Please design the toothed body of a timing pulley that sits straight on a motor shaft. z = 0 is the motor's mounting face.

Belt: XL, 5.08 mm pitch, up to 11 mm wide, centre at z = 14.4. One turn must move it between 72 and 90 mm. It pulls up to 150 N, and the torque is 1.25 N m in both directions.

Shaft: 6.35 mm, with a flat 0.5 mm deep on the −x side, centred at z = 4.8, for a set screw. The motor's face stands up to z = 1.6 and does not turn.

Two guide rings, 20 mm bore and 1 mm thick, must be fixed for good on either side of the belt. At the outer end a separate shaft clamp is bolted on with three M2.5 screws at radius 7.5 mm, at 90°, 210° and 330°. It carries the main torque and needs a flat face. Everything must pass a 38.1 mm hole. 3,000 a year.

Between 72 and 90 mm a turn, XL allows 15 to 17 teeth. With 15, the roots stand only 0.2 mm above the guide rings' bore; with 16 it is 1.0 mm, a real shoulder for the rings. So 16 teeth, 25.36 mm across the tips, 81.3 mm a turn.

The body is C45 bar, turned, reamed and hobbed. Steel wears well under the belt and takes the small threads. It is blackened against rust.

The toothed part is 11.2 mm wide, 0.2 mm more than the belt. At each side a lip is rolled over the guide ring, which needs no screws and little length.

An 18 mm hub toward the motor carries the M3 set screw at z = 4.8 and starts at z = 2.2, 0.6 mm clear of the motor. The bore is 6.37 mm and slides on by hand. The outer end is a flat face with three M2.5 holes tapped 6 mm deep.

The part in FreeCAD (millimetres):

```python
"""Pulley body. The set screw's hole lies on -x. Before the lips are rolled over the flanges they stand straight, with the same volume."""

import math
import FreeCAD as App
import Part
from FreeCAD import Vector

LEAD_IN = 0.4
CHAMFER = 0.3
FIT = 0.04
SHAFT_D = 6.35
M3 = 3
M3_CLEAR = 3.4
PULLEY_TEETH = 16
PULLEY_D = 25.36
GROOVE_TOP, GROOVE_BOTTOM, GROOVE_DEPTH, GROOVE_R, TIP_R = 2.86, 1.4, 1.65, 0.4, 0.64
PULLEY_BORE = SHAFT_D + 0.02
HUB_D, HUB_Z = 18, 2.2
BELT_Z, BELT_W = 8.8, 11.2
RIM_T = 1
RIM_BORE = 20
LIP_D, LIP_T = 21.4, 0.5
PULLEY_END = BELT_Z + BELT_W + RIM_T + LIP_T
SET_SCREW_Z = 4.8
CLAMP_SCREW_R = 7.5
CLAMP_TAP_DEPTH = 6
CLAMP_ANGLES = (90, 210, 330)
M25 = 2.5

X = Vector(1, 0, 0)
Z = Vector(0, 0, 1)


def polar(r, angle, z=0.0):
    return Vector(r * math.cos(math.radians(angle)), r * math.sin(math.radians(angle)), z)


def half_section(*corners):
    """A turned piece's section through (radius, z) corners."""
    points = [Vector(r, 0, z) for r, z in corners]
    return Part.Face(Part.makePolygon(points + points[:1]))


rolled = True

hub, seat, lip, teeth, bore = HUB_D / 2, (RIM_BORE - FIT) / 2, LIP_D / 2, PULLEY_D / 2, PULLEY_BORE / 2
near, far = BELT_Z - RIM_T, BELT_Z + BELT_W + RIM_T
stand = LIP_T * (lip ** 2 - seat ** 2) / (seat ** 2 - hub ** 2)
near_lip = [(hub, near - LIP_T), (lip, near - LIP_T), (lip, near), (seat, near)] if rolled else [(hub, near - LIP_T - stand), (seat, near - LIP_T - stand)]
far_lip = [(seat, far), (lip, far), (lip, PULLEY_END)] if rolled else [(seat, PULLEY_END + stand), (hub, PULLEY_END + stand), (hub, PULLEY_END)]
root = teeth - GROOVE_DEPTH
flare = (GROOVE_TOP - GROOVE_BOTTOM) / 2

pulley = half_section((bore + CHAMFER, HUB_Z), (hub - LEAD_IN, HUB_Z), (hub, HUB_Z + LEAD_IN), *near_lip, *far_lip, (bore, PULLEY_END), (bore, HUB_Z + CHAMFER)).revolve(Vector(), Z, 360)

# One groove, with its root corners rounded
corners = [
    Vector(root, -GROOVE_BOTTOM / 2, BELT_Z),
    Vector(teeth + GROOVE_DEPTH, -GROOVE_TOP / 2 - flare, BELT_Z),
    Vector(teeth + GROOVE_DEPTH, GROOVE_TOP / 2 + flare, BELT_Z),
    Vector(root, GROOVE_BOTTOM / 2, BELT_Z),
]
groove = Part.Face(Part.makePolygon(corners + corners[:1])).extrude(Z * BELT_W)
root_edges = [e for e in groove.Edges if abs(e.Length - BELT_W) < 1e-4 and abs(e.CenterOfMass.x - root) < 1e-4]
groove = groove.makeFillet(GROOVE_R, root_edges)

# Toothed ring, with its tips rounded
toothed = Part.makeCylinder(teeth, BELT_W, Vector(0, 0, BELT_Z))
toothed = toothed.cut([groove.rotated(Vector(), Z, i * 360 / PULLEY_TEETH) for i in range(PULLEY_TEETH)])
tip_edges = [e for e in toothed.Edges if abs(e.Length - BELT_W) < 1e-4 and abs(math.hypot(e.CenterOfMass.x, e.CenterOfMass.y) - teeth) < 1e-4]
toothed = toothed.makeFillet(TIP_R, tip_edges)
toothed = toothed.cut(Part.makeCylinder(hub, BELT_W, Vector(0, 0, BELT_Z)))
pulley = pulley.fuse(toothed).removeSplitter()

# Set screw's hole and its 90 degree countersink, both begun a little outside the hub
outside = 0.4
start = Vector(-hub - outside, 0, SET_SCREW_Z)
sink_r = M3_CLEAR / 2 + outside
pulley = pulley.cut(Part.makeCone(sink_r, M3 / 2, sink_r - M3 / 2, start, X))
pulley = pulley.cut(Part.makeCylinder(M3 / 2, hub + outside, start, X))

# Clamp screws' tapped holes
for angle in CLAMP_ANGLES:
    pulley = pulley.cut(Part.makeCylinder(M25 / 2, CLAMP_TAP_DEPTH, polar(CLAMP_SCREW_R, angle, PULLEY_END), -Z))

result = pulley.removeSplitter()
Part.show(result)
```
